This hollow sleeve carries the bending drive through a robot's wrist. Distances run back from the point where the wrist's axes cross.

In front it drives a bevel crown of 53 teeth on an axis 35° off: pitch cone 100°, apex at the datum, teeth from 59 to 70 mm cone distance. At the rear sits a ring gear of 78 mm bore, from 136 to 160 mm, held by two radial 6 mm pins at 155 mm.

Outside, needle rollers run directly on an 80 mm race from 114 to 134 mm, and an 80 x 100 x 10 ball bearing stands at 74 to 84 mm, with a 0.5 mm shim in front. Inside turns a 60 mm sleeve, in a needle bearing of 68 mm outside at 140 to 160 mm and a ball bearing of 75 mm outside at 46 to 53 mm.

It goes in through a 106 mm opening. Peak 180 N m, reversing, in grease. 400 a year.

Axes 35° apart and a 100° crown leave a 45° cone for the sleeve, and so 38 teeth. I use the full 59 to 70 mm of face. The tips are then 102.3 mm across and still pass the 106 mm opening.

Rollers run on the steel itself and the teeth carry about 4 kN at peak, so both must be hard while the body stays tough. That means 16MnCr5, turned from bar, with the bevel teeth milled, then race and teeth case-hardened. Race, seats and pin holes are ground afterwards, true to the teeth.

The wall is 8 mm between the 80 mm outside and a 64 mm bore, and 5 mm at the rear, where the ring gear and the inner needle bearing overlap. An 86 mm shoulder at 73.5 mm takes the tooth thrust through the shim, which sets the mesh. The two pins share the torque at 39 mm radius: 2.3 kN each.

The model, in CadQuery:

```python
"""Bend sleeve. Z runs forward from the point where the wrist's axes cross, so the brief's distances are negative here."""

import math
import cadquery as cq

FIT = 0.04  # what a pilot or a running shaft is under its bore
PRESS = 0.04  # the interference of a bearing's seat
LIGHT_PRESS = 0.02


def sin(a):
    return math.sin(math.radians(a))


def cos(a):
    return math.cos(math.radians(a))


BEND_TEETH = 38
BEVEL_TIP = 0.9
BEVEL_ROOT = -1.15
BEVEL_ROOT_R = 0.55
BEVEL_SHIM = 0.5  # behind the 86 mm shoulder; ground to the thickness that gives the mesh 0.03 of play
BEND_FACE = (59, 70)
CONE = 45
BACKLASH = 0.015  # as lapped in pairs and shimmed
INNER, OUTER = BEND_FACE
MODULE = 2 * OUTER * sin(CONE) / BEND_TEETH


def point(distance, height):
    """Diameter and z of a point on the tooth; height is in modules above the pitch cone."""
    n = height * MODULE * distance / OUTER
    return 2 * (distance * sin(CONE) + n * cos(CONE)), n * sin(CONE) - distance * cos(CONE)


def flank():
    """(half the gap's width, height) from root to tip at the outer end, on the spherical involute."""
    pitch, base = math.radians(CONE), math.asin(sin(CONE) * cos(20))

    def unrolled(cone):
        return math.acos(math.cos(cone) / math.cos(base)) / math.sin(base) - math.acos(math.tan(base) / math.tan(cone))

    points = []
    for height in (BEVEL_ROOT, -0.7, -0.4, -0.1, 0.2, 0.5, 0.75, BEVEL_TIP + 0.1):
        cone = pitch + math.atan2(height * MODULE, OUTER)
        half = (math.pi / 2 + BACKLASH / MODULE) / BEND_TEETH + unrolled(cone) - unrolled(pitch)
        x, y, z = math.sin(cone) * math.cos(half), math.sin(cone) * math.sin(half), math.cos(cone)
        scale = OUTER / (x * sin(CONE) + z * cos(CONE))
        points.append((y * scale, (x * cos(CONE) - z * sin(CONE)) * scale))
    return points


def bevel_section(distance):
    """The outline across a gap on +X: x across the gap, y up the tooth."""
    d, z = point(distance, 0)
    plane = cq.Plane(origin=(d / 2, 0, z), xDir=(0, 1, 0), normal=(sin(CONE), 0, -cos(CONE)))
    side = [(w * distance / OUTER, n * distance / OUTER) for w, n in flank()]
    (w0, n0), (w1, n1) = side[:2]
    turn = math.atan2(n1 - n0, w1 - w0)
    reach = BEVEL_ROOT_R * math.tan(turn / 2)
    floor = w0 - reach
    side[0] = (w0 + reach * math.cos(turn), n0 + reach * math.sin(turn))

    section = (
        cq.Workplane(plane)
        .moveTo(-floor, n0)
        .lineTo(floor, n0)
        .tangentArcPoint(side[0], relative=False)
    )
    for w, n in side[1:] + [(-w, n) for w, n in reversed(side)]:
        section = section.lineTo(w, n)
    return section.tangentArcPoint((-floor, n0), relative=False).close().val()


# (diameter, z)
BEND_SLEEVE = [
    (68 - LIGHT_PRESS, -159.5), (69 - LIGHT_PRESS, -160),
    (77 - FIT, -160), (78 - FIT, -159.5),
    (78 - FIT, -135.9), (79, -135.9), (80, -135.4),
    (80, BEVEL_SHIM - 74), (86, BEVEL_SHIM - 74), (86, -56),
    point(OUTER, BEVEL_TIP), point(INNER, BEVEL_TIP),
    (76.6, -46), (75.6 - PRESS / 2, -46), (75 - PRESS / 2, -46.3),
    (75 - PRESS / 2, -53), (70, -53), (70, -55), (64, -55),
    (64, -140), (68 - LIGHT_PRESS, -140),
]
DRIVE_PIN = 6
BEND_PIN_Z = -155

sleeve = (
    cq.Workplane("XZ")
    .polyline([(d / 2, z) for d, z in BEND_SLEEVE])
    .close()
    .revolve(360, (0, 0, 0), (0, 1, 0))
)

pin_holes = cq.Workplane("YZ").moveTo(0, BEND_PIN_Z).circle(DRIVE_PIN / 2).extrude(60, both=True)
sleeve = sleeve.cut(pin_holes)

gap = cq.Solid.makeLoft([bevel_section(INNER - 2), bevel_section(OUTER + 6)], True)
gaps = cq.Workplane("XY").polarArray(0, 0, 360, BEND_TEETH).eachpoint(lambda at: gap.moved(at))

result = sleeve.cut(gaps)
```
